The running surface of the small rollers round an omni wheel, for an indoor robot that carries cameras and must roll without bumps. 40,000 are needed a year.

- The wheel rolls on a 58 mm circle. Roller axes lie 22.5 from the axle, tangentially, and ten rollers in two staggered rows share the circumference.
- Each tread sits on a nylon core 19.1 long, 6.4 mm thick in the middle and 5 mm at the ends. The core's ends must stay free to take thrust.
- The wheel's window is 19.6 wide, and its root comes to 15 from the axle.
- Up to 24.5 N on one roller; it must grip smooth floors and not creep along its core.

Ten rollers share 360 degrees, so each has to carry the wheel through 36. The flank is an arc of the wheel's own 29 mm radius, which gives a barrel 13 mm thick in the middle. At 18.5 mm long, with 0.5 mm rounded edges, it covers 36 degrees to within a fraction of a degree, so one roller hands over to the next without a step.

The barrel's middle stays 1 mm off the window's root, and the core stands out 0.3 mm at each end to take the thrust.

TPU of 80 Shore A grips the floor and can be injection moulded straight over the core. The core's thick middle then locks the tread lengthways, without glue. The rubber is 3.3 mm thick there.

The mould parts round the barrel's middle, just where it touches the floor. A groove 1 mm wide and 0.1 deep keeps the flash off it.

The part in build123d (millimetres):

```python
"""Roller tread. A barrel whose flank is an arc of the wheel's rolling circle."""

import math
from build123d import *

WHEEL_D = 58
EDGE_BREAK = 0.3
ROLLER_D, ROLLER_L, ROLLER_EDGE = 13, 18.5, 0.5
ROLLER_SEAM_W, ROLLER_SEAM_DEPTH = 1, 0.1  # the parting line round the middle is sunk, so that its flash stays off the floor
ROLLER_R = (WHEEL_D - ROLLER_D) / 2
CORE_BORE, CORE_END_D, CORE_MID_D, CORE_L = 2.2, 5, 6.4, 19.1  # the end play leaves the nylon room to swell
BORE_DRAFT = 0.55


def turned(*profile):
    """The half section (radius, z) of a round piece."""
    with BuildSketch(Plane.XZ, mode=Mode.PRIVATE) as section:
        Polygon(*profile, align=None)
    return section.sketch


def make_roller_core():
    """The roller's plain bearing. Its belly locks the tread, and its ends take the thrust."""
    end = CORE_L / 2
    mouth = CORE_BORE / 2 + end * math.tan(math.radians(BORE_DRAFT))
    with BuildPart() as core:
        revolve(turned((mouth, EDGE_BREAK - end), (mouth + EDGE_BREAK, -end), (CORE_END_D / 2, -end), (CORE_MID_D / 2, 0),
                       (CORE_END_D / 2, end), (mouth + EDGE_BREAK, end), (mouth, end - EDGE_BREAK), (CORE_BORE / 2, 0)), Axis.Z)
    return core.part


core = make_roller_core()
end_r = math.sqrt((WHEEL_D / 2) ** 2 - (ROLLER_L / 2) ** 2) - ROLLER_R
ends = [(end_r, -ROLLER_L / 2), (end_r, ROLLER_L / 2)]
with BuildPart() as tread:
    with BuildSketch(Plane.XZ) as section:
        with BuildLine():
            ThreePointArc(ends[0], (ROLLER_D / 2, 0), ends[1])
            Polyline(ends[1], (CORE_END_D / 2, ROLLER_L / 2), (CORE_END_D / 2, -ROLLER_L / 2), ends[0])
        make_face()
        fillet(section.vertices().group_by(Axis.X)[-1], ROLLER_EDGE)
        with Locations((ROLLER_D / 2 - ROLLER_SEAM_DEPTH, 0)):
            Polygon((0, 0), (ROLLER_SEAM_DEPTH, -ROLLER_SEAM_W / 2), (ROLLER_SEAM_DEPTH, ROLLER_SEAM_W / 2), align=None, mode=Mode.SUBTRACT)
    revolve(axis=Axis.Z)
    add(core, mode=Mode.SUBTRACT)

result = tread.part
```
